- Layer of the wound stator in a small three-phase tachometer, 12 mm long in all.
- Datum: shaft axis.
- Inside it turns a six-pole magnet ring, 44 mm outside, at up to 2,000 rpm, so the flux alternates at 100 Hz.
- It is glued into a carrier with a 76 mm bore. A 2.5 mm pin enters radially at 240°, to radius 36.5, and sets the angle of the winding.
- Winding: 60 turns of 0.5 mm wire in each slot, inside a film liner 0.2 thick. Output 3 V a phase for each 1,000 rpm.
- No load but its own weight.
- 3,000 tachometers a year.

With alternating flux the layers must be thin and insulated, so the sheets are 0.5 mm M400-50A with a core-plate coat, stamped in a progressive die.

Eighteen slots give one slot for each phase under each of the six poles. They are round, 6.5 mm across on a radius of 27.5: a round punch is simple, and a rolled film liner fits it. Inside the liner, 60 wires fill about 41 % of the area. The teeth keep 3 mm at their narrowest. Each slot opens to the bore through a 1.5 mm mouth, wide enough to feed the wire in.

The 45 mm bore leaves 0.5 mm of air round the magnet. The outside is 75.85 mm, which gives the glue 0.15 mm in diameter. A notch 2.6 mm wide, cut down to radius 36.2, takes the pin with 0.1 mm of play.

The part in build123d (millimetres):

```python
"""Tacho sheet."""

import math
from build123d import *

GLUE = 0.15  # play of a glued seat
FORK_ANGLE = 240
TACHO_D = 76
TACHO_BORE = 45
TACHO_SHEET = 0.5
TACHO_SLOTS, TACHO_SLOT_R, TACHO_SLOT_D, TACHO_MOUTH = 18, 27.5, 6.5, 1.5
TACHO_NOTCH = (2.6, 1.8)


def polar(radius, degrees):
    return radius * math.cos(math.radians(degrees)), radius * math.sin(math.radians(degrees))


def turned_by(point, degrees):
    x, y = polar(1, degrees)
    return (point[0] * x - point[1] * y, point[0] * y + point[1] * x, *point[2:])


def outline(points, plane=Plane.XY):
    """A sketch through the points; a third number rounds that corner."""
    if sum(a[0] * b[1] - b[0] * a[1] for a, b in zip(points, [*points[1:], points[0]])) < 0:
        points = points[::-1]
    with BuildSketch(plane) as sketch:
        Polygon(*[p[:2] for p in points], align=None)
        for radius in sorted({p[2] for p in points if len(p) > 2}):
            corners = [p[:2] for p in points if p[2:] == (radius,)]
            fillet([v for v in sketch.vertices() if any(math.dist((v.X, v.Y), c) < 1e-4 for c in corners)], radius)
    return sketch.sketch


def notch_outline(radius, width, depth, angle):
    """A notch in a sheet's rim."""
    side = [(radius + 1, width / 2), (radius - depth, width / 2, 0.3)]
    return [turned_by(p, angle) for p in side + [(x, -y, *rest) for x, y, *rest in side[::-1]]]


TACHO_GROOVE = notch_outline(TACHO_D / 2, *TACHO_NOTCH, FORK_ANGLE)

notch = outline(TACHO_GROOVE)
with BuildPart() as sheet:
    with BuildSketch():
        Circle((TACHO_D - GLUE) / 2)
        Circle(TACHO_BORE / 2, mode=Mode.SUBTRACT)
        with PolarLocations(TACHO_SLOT_R, TACHO_SLOTS):
            Circle(TACHO_SLOT_D / 2, mode=Mode.SUBTRACT)
            Rectangle(TACHO_SLOT_D, TACHO_MOUTH, align=(Align.MAX, Align.CENTER), mode=Mode.SUBTRACT)
        add(notch, mode=Mode.SUBTRACT)
    extrude(amount=TACHO_SHEET)

result = sheet.part
```
